Behind the curved front wall of a robot sits a depth camera that looks out through a flat dark pane. A frame must hold the pane and close the gap to the wall.

Datum: robot's vertical axis; the front is -y, heights are above the floor, mm.
- Pane: 200 x 48 x 2, round ends, centred at height 520.
- Camera: front face at y = -144, 165 wide and 30 high, centred on the pane. It needs a clear view 25 degrees up and 30 down.
- Wall: 3 thick and leaning back. At height 520 its outside is at y = -192 in the middle and about -162 at x = ±100.
- Opening in the wall: 204 wide, round ends, from 30 above to 45 below the pane's centre.
- Visible from outside, and should match the white wall. Drinks may run down it.
- Ten a year; no load but a hand's push.

A flat pane 200 mm wide behind a round wall decides the depth. With its face at y = -158 the pane is about 4 mm behind the wall's skin at its ends and 34 mm in the middle. The frame is the funnel between them.

Its front edge and its flange follow a double-curved wall, which would be costly to machine. At ten a year I sinter it in PA12, without tooling, and paint it.

Out to the wall's skin, the funnel widens by about 2 mm at the top and 18 mm at the bottom, which gives the camera about 32 degrees up and 35 down. The pane drops in from the front, into a pocket with 0.4 mm play all round, and rests on a 5 mm ledge where it is bonded. A flange 3.8 mm thick reaches 7 mm past the opening behind the wall, for the glue. At the window's two ends the frame's flat back trims it: there it thins to a sharp edge, in places only about 6 mm past the opening. The body has 0.4 mm of play in the opening.

The part in FreeCAD (millimetres):

```python
"""Window surround."""

import math
import FreeCAD as App
import Part
from FreeCAD import Vector

BASE_Y, FULL = -8, 2.1
WALL = 3  # the robot's wall, a cone of formed ABS
BOND, PLAY = 0.2, 0.8  # a glue line, and the play round a formed, printed or laser-cut edge
CONE_ROWS = [(250, 225, 260, FULL, BASE_Y), (345, 209, 236, FULL, -6), (435, 194, 212, 2.08, -4), (525, 181, 189, 2.04, -2), (580, 175, 178, 2.02, -1), (640, 171, 171, 2, 0)]
WINDOW_Z, WINDOW_Y, WINDOW, WINDOW_BROW, WINDOW_CHIN, WINDOW_RIM = 520, -158, (200, 48), 4, 19, 2
PANE_T = 2


def polar(r, degrees):
    return r * math.cos(math.radians(degrees)), r * math.sin(math.radians(degrees))


def oval_point(a, b, n, y, z, degrees):
    c, s = polar(1, degrees)
    r = (abs(c / a) ** n + abs(s / b) ** n) ** (-1 / n)
    return Vector(r * c, y + r * s, z)


def loop(points):
    """A smooth closed curve."""
    way = ((points[1] - points[-1]) * 8 - points[2] + points[-2]) / 12
    curve = Part.BSplineCurve()
    curve.interpolate(Points=[*points, points[0]], Parameters=[float(i) for i in range(len(points) + 1)],
                      InitialTangent=way, FinalTangent=way)
    return Part.Wire([curve.toShape()])


ROUND = range(90, 450, 10)


def oval(a, b, n, y, z):
    return loop([oval_point(a, b, n, y, z, t) for t in ROUND])


def cone_body(inset=0):
    """The cone as a solid, so far under its outer face."""
    return Part.makeLoft([oval(a - inset, b - inset, n, y, z) for z, a, b, n, y in CONE_ROWS], True, False, False, 8)


def window_outline(y, grow=0, brow=WINDOW_BROW, chin=WINDOW_CHIN):
    """Seen from the front: two round ends, joined by arcs that bulge by brow and chin."""
    x, r = (WINDOW[0] - WINDOW[1]) / 2, WINDOW[1] / 2 + grow
    up, down = (2 * math.degrees(math.atan(bulge / x)) for bulge in (brow, chin))
    top_x, top_z = polar(r, 90 - up)
    low_x, low_z = polar(r, down - 90)

    def at(u, v):
        return Vector(u, y, WINDOW_Z + v)

    top_right, top_left = at(x + top_x, top_z), at(-x - top_x, top_z)
    low_right, low_left = at(x + low_x, low_z), at(-x - low_x, low_z)
    return Part.Wire([
        Part.Arc(top_right, at(x + r, 0), low_right).toShape(),
        Part.Arc(low_right, at(0, -r - chin), low_left).toShape(),
        Part.Arc(low_left, at(-x - r, 0), top_left).toShape(),
        Part.Arc(top_left, at(0, r + brow), top_right).toShape(),
    ])


def slot(y, width, height, depth):
    """A slot with round ends, cut from y towards the front."""
    r = height / 2
    x = width / 2 - r
    top_right, top_left = Vector(x, y, WINDOW_Z + r), Vector(-x, y, WINDOW_Z + r)
    low_right, low_left = Vector(x, y, WINDOW_Z - r), Vector(-x, y, WINDOW_Z - r)
    wire = Part.Wire([
        Part.Arc(top_right, Vector(x + r, y, WINDOW_Z), low_right).toShape(),
        Part.LineSegment(low_right, low_left).toShape(),
        Part.Arc(low_left, Vector(-x - r, y, WINDOW_Z), top_left).toShape(),
        Part.LineSegment(top_left, top_right).toShape(),
    ])
    return Part.Face(wire).extrude(Vector(0, -depth, 0))


back = WINDOW_Y + 7

# bonded behind the cone
flange = Part.Face(window_outline(back, WINDOW_RIM + 7)).extrude(Vector(0, -60, 0))
flange = flange.common(cone_body(WALL + BOND))
flange = flange.cut(cone_body(2 * WALL + 1))

p = Part.makeLoft([window_outline(back, WINDOW_RIM - 2 * BOND, 2, 2), window_outline(back - 26, WINDOW_RIM - 2 * BOND),
                   window_outline(back - 60, WINDOW_RIM - 2 * BOND)], True, True)
p = p.common(cone_body())
p = p.fuse(flange).removeSplitter()
p = p.cut(Part.makeLoft([window_outline(WINDOW_Y, 0.5, 0.5, 0.5), window_outline(WINDOW_Y - 46, 0.5)], True))
for y, size, depth in ((WINDOW_Y + PANE_T, [v + PLAY for v in WINDOW], 4), (back + 1, [v - 10 for v in WINDOW], 10)):
    p = p.cut(slot(y, *size, depth))

result = p
Part.show(result)
```
